- A decorative square cover that looks like a cooling fan, on the face and waist of a building-block robot.
- It covers four studs in a square, 8 mm apart; datum is the middle of the four, on the surface they stand on.
- Studs: 4.84 mm across, 1.7 mm high.
- Their places can scatter by about 0.1 mm, and it must still go on by hand.
- The grid allows 16 mm each way, shared with whatever stands next to it.
- No studs on top.
- Bright metal look; light handling only.
- 120,000 a year.

With four studs that may each be 0.1 mm off, four tight round sockets would fight each other. So the tile is hollow underneath. Its 1.5 mm walls press 0.02 to 0.04 mm into the studs from outside, and one thin tube of 6.5 mm presses from the middle. Each stud touches two walls and the tube, and these give a little.

The plan is 15.8 mm square, which leaves 0.2 mm to a neighbour. The hollow is 2.0 mm deep for the 1.7 mm studs.

The fan is four elliptical recesses of 4 x 5.2 mm round a 3 mm hub recess, all 1 mm deep. The top is 2 mm thick, so 1 mm remains beneath them. That makes the tile 4.0 mm high. It is moulded in ABS, parted at the underside, then metallised.

The model, in CadQuery:

```python
"""Fan tile silver."""

from math import sqrt
import cadquery as cq

PITCH = 8
STUD_HOLE = 4.8
PLATE = 3.2
WALL, SKIN = 1.5, 1.2
DRAFT = 0.6

size = 2 * PITCH - 0.2
height = PLATE + 0.8
room = height - (SKIN + 0.8)

# Tile: walls and a tube grip the studs below
part = cq.Workplane("XY").rect(size, size).extrude(height, taper=DRAFT)
cavity = (
    cq.Workplane("XY")
    .rect(size - 2 * WALL, size - 2 * WALL)
    .extrude(room, taper=DRAFT)
)
tube = (
    cq.Workplane("XY")
    .circle((PITCH * sqrt(2) - STUD_HOLE - 0.02) / 2)
    .extrude(room, taper=-DRAFT)
)
bore = cq.Workplane("XY").circle(4.5 / 2).extrude(room, taper=DRAFT)
part = part.cut(cavity).union(tube).cut(bore)

# Fan blades and hub, sunk into the top
blades = (
    cq.Workplane("XY", origin=(0, 0, height))
    .polarArray(4.7, 45, 360, 4)
    .ellipse(2, 2.6)
    .extrude(-1)
)
hub = cq.Workplane("XY", origin=(0, 0, height)).circle(1.5).extrude(-1)

result = part.cut(blades).cut(hub)
```
